- Weatherproof box under a robot's forearm, for the relay that switches a tool.
- Datum: elbow axis at x = z = 0; x along the forearm, y across it.
- Forearm: flat underside at z = 2, y = 8 to 57. Its side cover reaches y = 58.5, with screw heads 1.65 mm proud.
- Fixing: two M3 threads in the underside at x = 250 and 370, y = 33, reached from below.
- Wires enter through an 8 mm hole in the underside at x = 345, y = 40.
- Relay: potted, 56 x 36 x 14 mm, 35 g, glued in through the open top.
- Outlet: M12 panel connector in a 16 mm hole, 9 mm deep inside, facing the elbow and lying outboard of the forearm's cover.
- Rain and condensation; scrapes along the ground.
- One per robot, 200 a year.

The connector has to lie outboard of the cover, so the box cannot simply hang below the forearm. It is 70 mm wide, from y = 14 to 84, and its outer part rises beside the cover. There it keeps 2.2 mm away, which clears the screw heads. The connector sits in the rear wall at y = 70, z = -8.

I sinter it in PA12 with 2 mm walls, since the stepped, hollow form would need slides in a mould. The top is open under the forearm. The relay goes in that way and is glued to the floor. The rim and the tops of the screw posts are then bedded against the flat underside in a film of flange sealant: dry, the sintered rim would let in the rain that runs down the gap beside the cover.

Two 10 mm posts run from floor to rim. The screws pass up through 7 mm passages and clamp on 3 mm at the top, so the floor carries no screw load. Two 2.5 mm holes at the lowest level drain condensation. Both ends slope up from the floor so that they ride over obstacles. The outer face has low ribs.

CAD program (build123d, mm):

```python
"""Payload pod."""

from build123d import *

PX = (1, 0, 0)
NX = (-1, 0, 0)
PY = (0, 1, 0)
NZ = (0, 0, -1)
HANGING = (Align.CENTER, Align.CENTER, Align.MAX)
CLEARANCE = {2: 2.4, 2.5: 2.9, 3: 3.4, 4: 4.5, 5: 5.5, 6: 6.6}
COVER_WALL = 2
FOREARM_L = 416
FOREARM_Y = (8, 57)
FOREARM_Z = (2, 50)
COVER_T = 1.5
WRIST_AT = (FOREARM_L, 33, 26)
LOWER_PADS = (130, 250, 370)
PAYLOAD_X, PAYLOAD_Y, PAYLOAD_Z, PAYLOAD_SOCKET = (232, 390), (14, 84), -36, (70, -8)
PAYLOAD_DRAINS = [(279, 68), (364, 68)]
PAYLOAD_RIBS = [(332, 62, (0, -9, -18)), (270, 44, (0, -9))]  # middle, length, heights


def flank(y):
    """Sketch plane in (x, z); it extrudes toward -y."""
    return Plane.XZ.offset(-y)


def station(x):
    """Sketch plane in (y, z); it extrudes toward +x."""
    return Plane.YZ.offset(x)


def mouths(out, at, spots):
    """Hole mouths on the face that looks along out; spots are the other two coordinates."""
    axis = [abs(v) for v in out].index(1)
    return [Location(Plane((*spot[:axis], at, *spot[axis:]), x_dir=PY if axis == 0 else PX, z_dir=out)) for spot in spots]


def sunk(places, depth):
    return [place * Pos(0, 0, -depth) for place in places]


def drill(places, d, depth, start=0):
    with Locations(*sunk(places, start)):
        Cylinder(d / 2, depth, align=HANGING, mode=Mode.SUBTRACT)


def post(places, d, height):
    with Locations(*places):
        Cylinder(d / 2, height, align=HANGING)


def outline(*corners):
    """A closed outline; a corner is (x, y) or (x, y, radius)."""
    points = [corner[:2] for corner in corners]
    if sum(a[0] * b[1] - a[1] * b[0] for a, b in zip(points, points[1:] + points[:1])) < 0:
        points.reverse()
    with BuildSketch() as shape:
        Polygon(*points, align=None)
        for corner in corners:
            if len(corner) > 2:
                fillet(shape.vertices().sort_by_distance((*corner[:2], 0))[0], corner[2])
    return shape.sketch


def payload_body(wall):
    (x0, x1), (y0, y1), top = PAYLOAD_X, PAYLOAD_Y, FOREARM_Z[0]
    beside = FOREARM_Y[1] + COVER_T + 2.2 + wall
    sill = [(beside, top - wall), (FOREARM_Y[1] - 4, top - wall), (FOREARM_Y[1] - 4, top)] if wall else [(beside, top)]  # it seals under the forearm
    with BuildPart() as body:
        across = outline((y0 + wall, top), (y0 + wall, PAYLOAD_Z + wall, 6 - wall), (y1 - wall, PAYLOAD_Z + wall, 6 - wall), (y1 - wall, 8 - wall, 6 - wall),
                         (beside, 26 - 2 * wall), *sill)
        extrude(station(x0 + wall) * across, x1 - x0 - 2 * wall)
        side = outline((x0 + wall, 30), (x0 + wall, -26 + wall, 5 - wall), (x0 + 44, PAYLOAD_Z - 1 + wall), (x1 - 22, PAYLOAD_Z - 1 + wall),
                       (x1 - wall, -20 + wall, 6 - wall), (x1 - wall, 8 - wall, 6 - wall), (x1 - 40, 30 - wall))
        extrude(flank(y1) * side, y1, mode=Mode.INTERSECT)
    return body.part


screws = mouths(NZ, FOREARM_Z[0] - 3, [(x, WRIST_AT[1]) for x in LOWER_PADS[1:]])
with BuildPart() as pod:
    add(payload_body(0))
    add(payload_body(COVER_WALL), mode=Mode.SUBTRACT)
    post(sunk(screws, -40), 10, 43)
    add(payload_body(0), mode=Mode.INTERSECT)
    drill(sunk(screws, -40), 7, 40)
    drill(screws, CLEARANCE[3], 3)
    drill(mouths(NX, PAYLOAD_X[0], [PAYLOAD_SOCKET]), 16, COVER_WALL)
    drill(mouths(NZ, PAYLOAD_Z, PAYLOAD_DRAINS), 2.5, COVER_WALL)
    with BuildSketch(flank(PAYLOAD_Y[1])):
        for x, length, heights in PAYLOAD_RIBS:
            with Locations(*[(x, z) for z in heights]):
                SlotOverall(length, 3)
    extrude(amount=-1.5)

result = pod.part
```
